- Step of a fixed ladder on a crane's service cage.
- Fits between two upright square tubes, 44.45 mm wide, whose facing sides are 268.3 mm apart.
- Carries one technician with tools, 1,200 N, possibly on one foot in the middle and stepping down hard.
- Used in work shoes, and gripped by hand on the way up.
- Dry hall, painted with the cage.
- Seven in a ladder, 405 mm apart from middle to middle, 280 a year.

A shoe stands better on a flat than on a round bar, and a square tube also butts cleanly against square uprights without a shaped end. I take 31.75 mm square tube with a 2 mm wall: small enough for a hand to close on, and narrower than the uprights, which leaves a ledge on both sides for the weld.

The ladder in the brief would not be safe to climb. ISO 14122-4 asks for at least 300 mm between the uprights, even where room is short, and for at most 300 mm from rung to rung; at 268.3 and 405 mm it is 32 mm too narrow and its rungs are 105 mm too far apart. So I make the rung 303.3 mm long, with 3 mm to spare for the saw and the pull of the welds. I ask the cage's designer to move the upright beside the door by 35 mm, without which the rung doesn't fit, and to make the door that much narrower. That leaves a doorway of 413 mm, which one goes through sideways. I also ask for ten rungs at 270 mm in place of the seven, with the lowest and the highest where they are, which makes 400 a year.

In the middle, 1,200 N × 0.303 m / 4 = 91 N m. The section has 2,100 mm³, so the stress is 43 MPa. Doubled for a hard step it is 86 MPa, little more than a third of what S235 yields at.

The piece is a plain saw cut of 303.3 mm, without holes or end caps, because the uprights close both ends. Tumbling takes off the saw burr, so nothing needs filing at 400 pieces a year.

CAD program (build123d, mm):

```python
"""Rung."""

from collections import namedtuple
from build123d import *

SIDES = (-1, 1)
INCH = 25.4
CLEAR = {3: 3.4, 4: 4.5, 5: 5.5, 6: 6.6, 8: 9, 10: 11, 12: 13.5, 16: 17.5}  # ISO 273; holes in which a piece is set are wider
SINK = 2.24  # head of ISO 10642, in diameters
EDGE_BREAK = 0.4  # on the open cut edges of pieces that are too large for the tumbler
Bar = namedtuple("Bar", "kind axis length w h wall mitre")


def bar(kind, axis, length, w, h=0, wall=0, mitre=False):
    """A length of stock about its middle; w and h in inches, on the two axes that follow its own."""
    return Bar(kind, axis, length, w * INCH, h * INCH, wall, mitre)


def both(*sizes, about=0):
    return sorted(about + side * size for size in sizes for side in SIDES)


CAGE_L = 800
CAGE_W = 850
CAGE_Z0 = 390
CAGE_Z1 = 3300
FLOOR_RAIL_X = bar("box", "X", CAGE_L, 1.75, 3, 3, mitre=True)
ROOF_RAIL_X = bar("box", "X", CAGE_L, 1.75, 1.75, 2, mitre=True)
POST_Z0, POST_Z1 = CAGE_Z0 + FLOOR_RAIL_X.h, CAGE_Z1 - ROOF_RAIL_X.h
CAGE_POST = bar("box", "Z", POST_Z1 - POST_Z0, 1.75, 1.75, 2)
POST_Y = (CAGE_W - CAGE_POST.w) / 2
LADDER_Y = -55  # leaves 303.3 between the uprights; ISO 14122-4 asks for at least 300
RUNG = bar("box", "Y", POST_Y + LADDER_Y - CAGE_POST.w, 1.25, 1.25, 2)
ACROSS = {"X": Plane.YZ, "Y": Plane.ZX, "Z": Plane.XY}
CUT = Mode.SUBTRACT


def frame(at, way, x=None):
    """A place whose z points along way."""
    return Plane(origin=at, x_dir=x, z_dir=way).location


def drill(bores):
    for d, depth, kind, pitch in dict.fromkeys(h[2:] for h in bores):
        with Locations(*[frame(h.at, -Vector(h.way)) for h in bores if h[2:] == (d, depth, kind, pitch)]):
            if kind == "sink":
                CounterSinkHole(CLEAR[d] / 2, SINK * d / 2, depth, 90)
            elif kind == "exit":
                CounterSinkHole((d - pitch) / 2, d / 2 + EDGE_BREAK, depth, 90)
            elif kind == "blind":
                CounterBoreHole((d - pitch) / 2, d / 2, depth, depth + 2 * pitch)
            else:
                Cylinder(d / 2, depth, align=(Align.CENTER, Align.CENTER, Align.MAX), mode=CUT)


def rectangle(xs, ys):
    return [(xs[0], ys[0]), (xs[1], ys[0]), (xs[1], ys[1]), (xs[0], ys[1])]


def polygon(points, mode=Mode.ADD):
    turn = sum(a[0] * b[1] - b[0] * a[1] for a, b in zip(points, points[1:] + points[:1]))
    Polygon(*(points if turn > 0 else points[::-1]), align=None, mode=mode)


def saw_cut(stock):
    w, h, wall = stock.w, stock.h, stock.wall
    with BuildSketch(ACROSS[stock.axis].offset(-stock.length / 2)) as section:
        if stock.kind == "rect":
            Rectangle(w, h)
        elif stock.kind == "box":
            RectangleRounded(w, h, 1.5 * wall)
            RectangleRounded(w - 2 * wall, h - 2 * wall, wall / 2, mode=CUT)
        elif stock.kind == "angle":
            polygon([(0, 0), (w, 0), (w, wall), (wall, wall), (wall, h), (0, h)])
        elif stock.kind == "channel":
            polygon(rectangle(both(w / 2), (0, h)))
            polygon(rectangle(both(w / 2 - wall), (wall, h)), CUT)
        else:
            Circle(w / 2)
            if stock.kind == "tube":
                Circle(w / 2 - wall, mode=CUT)
    extrude(section.sketch, stock.length)
    if stock.mitre:
        for s in SIDES:
            split(bisect_by=Plane(origin=(s * (stock.length - w) / 2, 0, 0), z_dir=(s, 1, 0)), keep=Keep.BOTTOM)


stock = RUNG
bores = ()

with BuildPart() as piece:
    saw_cut(stock)
    drill(bores)

result = piece.part
```
